The operating bar of our breaker carries a paper label, 0.1 mm thick, on its front. It needs a cover that can be read through, snaps on by hand and cannot slide along the bar. A finger pushes the bar through this cover with up to 50 N.

Measure outward from the levers' axis, and up or down from their middle plane. The bar's top is at 3.2 up and its front at 16.3, with the edge between them rounded at 2.7 mm. Its top wall ends at 10.5 toward the axis. Below, a lip 32 mm long reaches 4.6 down, and its back is at 13.5. In the middle of that back is a notch 4.2 mm wide and 1.1 mm deep.

The bar swings from 28° below to 33° above straight out. The case front lies at 5; its ribs reach 8.8 from the axis. 200,000 a year.

I wrap the bar in a C-shaped section, 32 mm long like the lip, in clear polycarbonate. It is tough enough to spread at the snap and to pass the finger's 50 N to the bar.

One hook goes behind the bar's top wall, the other behind the lip. Each overlaps by about 0.6 mm and has 0.2 mm of room, so it snaps fully home and the label still fits under the front. A key 4 mm wide rises from the lower hook into the lip's notch, with 0.1 mm of play at each side.

The hooks would trap a mould that opens toward the front. The cover is therefore injection moulded with the two halves drawn lengthwise from its middle, and gated at a hook, away from the label.

The upper rear corner is rounded at 0.5 mm and passes the case front by about 0.2 mm at the top of the swing.

The model, in OpenSCAD:

```openscad
// Label cover.

$fn = 96;

DRAFT = 0.5;
BAR_IN = 10.5;
BAR_OUT = 16.3;
BAR_T = 6.4;
BAR_LIP_R = 13.5;
BAR_LIP = 4.6;
LABEL_L = 32;
SNAP_ROOM = 0.2;  // past the label cover's barbs
KEY_L = 4;
KEY_DEPTH = 1;

top = BAR_T / 2;
low = -BAR_LIP;
front = BAR_OUT;
wall = 1.35;
back = BAR_IN - SNAP_ROOM;
lip = BAR_LIP_R - SNAP_ROOM;

// Clockwise; a third number rounds that corner.
profile = [
    [back - wall, top - 0.6], [back - wall, top + wall, 0.5], [15, top + wall, 5],
    [front + wall, 2, 0.5], [front + wall, low - wall, 0.6],
    [lip - wall, low - wall, 0.5], [lip - wall, low + 0.6], [lip, low + 0.6],
    [lip, low], [front, low], [front, 1.6],
    [14.6, top, 3], [back, top], [back, top - 0.6]
];

function xy(p) = [p[0], p[1]];

// Unit normal of the edge from a to b, into the material.
function inward(a, b) = let (v = xy(b) - xy(a)) [v[1], -v[0]] / norm(v);

// Points of one corner, with both of its walls moved inward by inset.
function corner(a, p, b, inset) =
    let (
        n1 = inward(a, p),
        n2 = inward(p, b),
        miter = (n1 + n2) / (1 + n1 * n2),
        r = len(p) > 2 ? p[2] : 0
    )
    r == 0 ? [xy(p) + inset * miter] :
    let (
        start = atan2(n1[1], n1[0]),
        sweep = atan2(cross(n1, n2), n1 * n2),
        bend = sweep < 0 ? r : -r,  // negative in an inner corner
        centre = xy(p) + bend * miter,
        steps = ceil($fn * abs(sweep) / 360)
    )
    [for (i = [0 : steps])
        let (t = start + sweep * i / steps)
        centre + (inset - bend) * [cos(t), sin(t)]];

function outline(corners, inset = 0) =
    let (n = len(corners))
    [for (i = [0 : n - 1])
        each corner(corners[(i + n - 1) % n], corners[i], corners[(i + 1) % n], inset)];

// Full size at Z = 0, narrowing by the draft toward both ends.
module drafted(corners, length) {
    tip = outline(corners, length / 2 * tan(DRAFT));
    root = outline(corners);
    n = len(root);
    polyhedron(
        points = [
            for (p = tip) [p[0], p[1], -length / 2],
            for (p = root) [p[0], p[1], 0],
            for (p = tip) [p[0], p[1], length / 2]
        ],
        faces = [
            [for (i = [n - 1 : -1 : 0]) i],
            for (k = [0, n], i = [0 : n - 1])
                let (j = (i + 1) % n)
                each [[k + i, k + j, k + n + j], [k + i, k + n + j, k + n + i]],
            [for (i = [0 : n - 1]) 2 * n + i]
        ],
        convexity = 6
    );
}

union() {
    drafted(profile, LABEL_L);

    // keeps it from sliding along the bar
    translate([lip - 0.5, low - 0.5, -KEY_L / 2])
        cube([KEY_DEPTH + 0.5, 1.05, KEY_L]);
}
```
